This part tows the moving end of an energy chain from a gantry's trolley. The trolley offers the underside of a 25 mm steel plate; take that plate's outer edge as datum. A guide block leaves 47 mm free under the plate, inward from the edge; a striker on the plate's end hangs 28 mm below the underside and leaves 45 mm. The chain's centre line runs 320 mm outward, and its end bracket lies level with the plate's underside, held by four M8 screws on 30 x 80 mm, their middle 25 mm short of the plate's end. A fixed tray below the chain has its top edge 134 mm under that level. Chain and cables load the end with up to 100 N, in either direction of travel too. Ten are made each year.

The arm reaches far out but carries little, so one folded plate does the job without welding. It is S235, 10 mm thick, 190 mm wide and 460 mm long, laser-cut and bent once. Ten millimetres gives enough thread for M8 directly in the plate, so no nuts are needed under the chain.

The inner 40 mm lies under the trolley plate, 7 mm short of the guide block and 5 mm short of the striker; 20 mm of the arm's width stands past the plate's end. Two M8 threads, 120 mm apart, sit in the middle of that overlap. The arm pries on them: 100 N x 360 / 20 = 1.8 kN from the chain and about 1.1 kN from its own weight, shared by two screws, which their preload covers easily.

Four more M8 threads take the chain's bracket. The outer end is folded down into a lip 110 mm deep overall, which passes 24 mm above the tray.

CAD program (CadQuery, mm):

```python
"""Chain arm, drawn upside down: z = 0 is the face that lies against the trolley plate's underside, and z points down.

The origin lies 190 mm outward from the plate's edge and 75 mm short of its end; y points outward and x toward that end.
CHAIN_SCREWS counts from this origin along x and from the chain's centre line along y.
The other constants for places count from the trolley's middle, where the plate's edge lies at y = -445 and its end at x = 380.
"""

import cadquery as cq


def grid(xs, ys):
    return [(x, y) for x in xs for y in ys]


def pair(half, middle=0):
    return (middle - half, middle + half)


CHAIN_SCREWS = grid(pair(15, 50), pair(40))
TRAY_Y = -765
CHAIN_ARM_X, CHAIN_ARM_W, CHAIN_ARM_L, CHAIN_ARM_LIP, CHAIN_ARM_T, CHAIN_ARM_R, CHAIN_ARM_Y = 305, 190, 460, 110, 10, 12, -635
CHAIN_ARM_SCREWS = grid(pair(60, CHAIN_ARM_X), (-425,))


def folded_section(web, leg, thickness, radius):
    """A bent angle across x: the web lies on z = 0, and a leg stands up on its +y side."""
    end, bend = web / 2, radius + thickness
    return (
        cq.Workplane("YZ")
        .moveTo(-end, 0)
        .lineTo(end - bend, 0)
        .tangentArcPoint((end, bend), relative=False)
        .lineTo(end, leg)
        .lineTo(end - thickness, leg)
        .lineTo(end - thickness, bend)
        .tangentArcPoint((end - bend, thickness), relative=False)
        .lineTo(-end, thickness)
        .close()
    )


arm = (
    folded_section(CHAIN_ARM_L, CHAIN_ARM_LIP, CHAIN_ARM_T, CHAIN_ARM_R)
    .extrude(CHAIN_ARM_W / 2, both=True)
    .copyWorkplane(cq.Workplane("XY"))
    .pushPoints([(x - CHAIN_ARM_X, CHAIN_ARM_Y - y) for x, y in CHAIN_ARM_SCREWS])
    .circle(8 / 2)
    .cutBlind(CHAIN_ARM_T)
    .copyWorkplane(cq.Workplane("XY"))
    .pushPoints([(u, CHAIN_ARM_Y - TRAY_Y + v) for u, v in CHAIN_SCREWS])
    .circle(8 / 2)
    .cutBlind(CHAIN_ARM_T)
)

result = arm
```
